- Carries the tyre of a robot vacuum's drive wheel on its axle.
- Datum: the hub's inner face, toward the middle of the robot.
- The axle enters from that face. It has a hexagon, 8 mm across flats, from 0.5 to 4.5 mm deep, then a 5 mm round shaft.
- A bronze bush in the wheel's arm ends at 16 mm and must not creep out toward the hub.
- The rubber tyre is 16 mm wide with a bore of about 60.5 mm, to be stretched on. It has six slots, 2.4 mm wide, in its bore.
- Load 19 N, with knocks at door sills. Torque 0.15 N m running, 0.8 N m at most.
- Wet floors, grit and hair.
- 200,000 a year.

Torque comes in through a hexagon and leaves through rubber, so both ends need shape, not friction alone. The hub is moulded in ABS, which gives the socket and the tyre keys in one shot.

The rim is 62 mm across and stretches the tyre by about 2.5%. Six keys, 2.4 mm wide, engage its slots. The dish has 2 mm walls and six ribs, 1.4 mm thick, from boss to rim.

The socket is 8.1 mm across flats and 4.5 mm deep. At 0.8 N m the pressure near its corners is about 19 MPa, roughly half of what ABS stands.

Beyond the hexagon the bore is 4.96 mm for a press fit over 4 mm. It then opens to about 5.2 mm, so only those 4 mm grip while the shaft is pushed through. The boss ends at 15.8 mm. It stands 0.2 mm from the bush and keeps it in its seat.

The part in CadQuery (millimetres):

```python
"""Wheel hub. Its inner face lies at z = 0."""

import math
import cadquery as cq

WALL = 2
DRAFT = 0.6
TIGHT = 0.04
SEAM = 0.2
SHAFT_D = 5
HEX_AF = 8
HEX_H = 4
TYRE_W = 16
RIM_D = 62
SPOKES = 6

BOSS_TOP = 7
COLLAR_TOP = TYRE_W - SEAM
PILOT_END = HEX_H + 4.5


def narrowing(height, draft=DRAFT):
    return height * math.tan(math.radians(draft))


def pilot_r(z):
    """Cored hole with draft, SHAFT_D + SEAM across at half its depth."""
    return (SHAFT_D + SEAM) / 2 + narrowing(z - (TYRE_W + PILOT_END) / 2)


# Rim, floor, stepped boss and shaft hole in one turned profile
shaft_r = (SHAFT_D - TIGHT) / 2
rim_r = RIM_D / 2
hub = (
    cq.Workplane("XZ")
    .polyline(
        [
            (shaft_r, 0),
            (rim_r - narrowing(TYRE_W, 1), 0),
            (rim_r, TYRE_W),
            (rim_r - WALL, TYRE_W),
            (rim_r - WALL - narrowing(TYRE_W - WALL, 1), WALL),
            (14 / 2, WALL),
            (14 / 2 - narrowing(BOSS_TOP - WALL), BOSS_TOP),
            (9 / 2, BOSS_TOP),
            (9 / 2 - narrowing(COLLAR_TOP - BOSS_TOP), COLLAR_TOP),
            (pilot_r(COLLAR_TOP), COLLAR_TOP),
            (pilot_r(PILOT_END), PILOT_END),
            (shaft_r, PILOT_END),
        ]
    )
    .close()
    .revolve(360, (0, 0), (0, 1))
)

# Round the corner between floor and rim, the fourth largest circle
hub = hub.edges("%CIRCLE").edges(cq.selectors.RadiusNthSelector(-4)).fillet(WALL / 2)

# Tyre keys, widest at the open side
tyre_keys = (
    cq.Workplane("XY")
    .polarArray(RIM_D / 2, 0, 360, SPOKES)
    .rect(2.4, 2.4)
    .extrude(TYRE_W, taper=1)
    .mirror("XY")
    .translate((0, 0, TYRE_W))
)

spokes = (
    cq.Workplane("XY", origin=(0, 0, WALL))
    .polarArray(17, 0, 360, SPOKES)
    .rect(25.5, 1.4)
    .extrude(6.5 - WALL, taper=DRAFT)
)

hexagon = (
    cq.Workplane("XY")
    .polygon(6, 2 * (HEX_AF + 0.1) / math.sqrt(3))
    .extrude(HEX_H + 0.5, taper=DRAFT)
)

result = hub.union(tyre_keys).union(spokes).cut(hexagon)
```
